The RF current that feeds a plasma source must return from the source's chamber to its matching unit, and the part that carries it also forms the floor and one end of the screening box round the source; 60 machines a year need one each. The datum is the axis of the 50 mm ceramic source tube at the chamber's flat top: four M6 studs of hexagon posts stand on a 156 mm circle at 45° to the box's sides, and the matching unit's upright face, 150 mm wide and 130 mm high, lies 115 mm away, with M5 threads 67 mm up and 50 mm to each side. Two live 8 mm rods enter that face on the centre line at heights of 36 and 98 mm, the lower live band round the tube starts at 9 mm, and a 150 mm wide cover, whose top is at 134 mm, stands on the floor from 74 mm behind the axis up to the end wall, where its lower corners are bevelled by 2 mm to clear a bend.

A return path should have as few joints as possible. Floor and end wall are therefore one piece of 2 mm 5052 sheet with a single bend, and current crosses only two clamped faces: chamber to floor and wall to matching unit. The alloy conducts well and folds without cracking. Laser and press brake need no tooling for 60 a year.

- **Floor:** 189 x 150 mm, which gives the cover its footing. Four 6.6 mm holes let the post studs through, and the posts clamp the sheet on the chamber.
- **Tube hole:** 56 mm, so the metal stays 3 mm from the ceramic tube.
- **End wall:** 134 mm high, level with the cover's top. Two 5.5 mm holes take the screws into the matching unit.
- **Rod holes:** 26 mm, which leaves 9 mm of air round each live rod.

The floor's upper face is 7 mm below the lower live band.

The model, in OpenSCAD:

```openscad
// Source chassis. Floor and end wall of the RF box. Screwed to the match and clamped on the chamber, it is the RF current's way back.

$fn = 96;

CLEAR_5 = 5.5;
CLEAR_6 = 6.6;
SOURCE_L = 158;
BAND_Z = [9, 71];
BAND_H = 54;
ISO_MATCH_X = 115;
SOURCE_BOX_BACK = -74;
SOURCE_BOX_Y = 75;
SOURCE_BOX_H = SOURCE_L - 24;
SOURCE_BOX_T = 2;
RETURN_SCREWS = [[-50, 67], [50, 67]];
eps = 0.01;

function circle_of(d, count, start = 0) =
    [for (k = [0 : count - 1]) let (a = start + 360 * k / count) d / 2 * [cos(a), sin(a)]];

function arc(centre, r, from, to, steps = 24) =
    [for (k = [0 : steps]) let (a = from + (to - from) * k / steps) centre + r * [cos(a), sin(a)]];

// Floor and end wall in one bent sheet; the inside bend radius is one thickness
module folded(back, front, height, width, t) {
    r = t;
    centre = [front - t - r, t + r];
    rotate([90, 0, 0])
        linear_extrude(width, center = true)
            polygon(concat(
                [[back, 0]],
                arc(centre, r + t, -90, 0),
                [[front, height], [front - t, height]],
                arc(centre, r, 0, -90),
                [[back, t]]
            ));
}

module bore_z(d, start, end, at = [[0, 0]]) {
    for (p = at)
        translate([p[0], p[1], start - eps])
            cylinder(d = d, h = end - start + 2 * eps);
}

// Positions are (y, z)
module bore_x(d, start, end, at = [[0, 0]]) {
    for (p = at)
        translate([start - eps, p[0], p[1]])
            rotate([90, 0, 90])
                cylinder(d = d, h = end - start + 2 * eps);
}

SOURCE_POSTS = circle_of(156, 4, 45);

t = SOURCE_BOX_T;

difference() {
    folded(SOURCE_BOX_BACK, ISO_MATCH_X, SOURCE_BOX_H, 2 * SOURCE_BOX_Y, t);
    bore_z(56, 0, t);
    bore_z(CLEAR_6, 0, t, SOURCE_POSTS);
    bore_x(26, ISO_MATCH_X - t, ISO_MATCH_X, [for (z = BAND_Z) [0, z + BAND_H / 2]]);
    bore_x(CLEAR_5, ISO_MATCH_X - t, ISO_MATCH_X, RETURN_SCREWS);
}
```
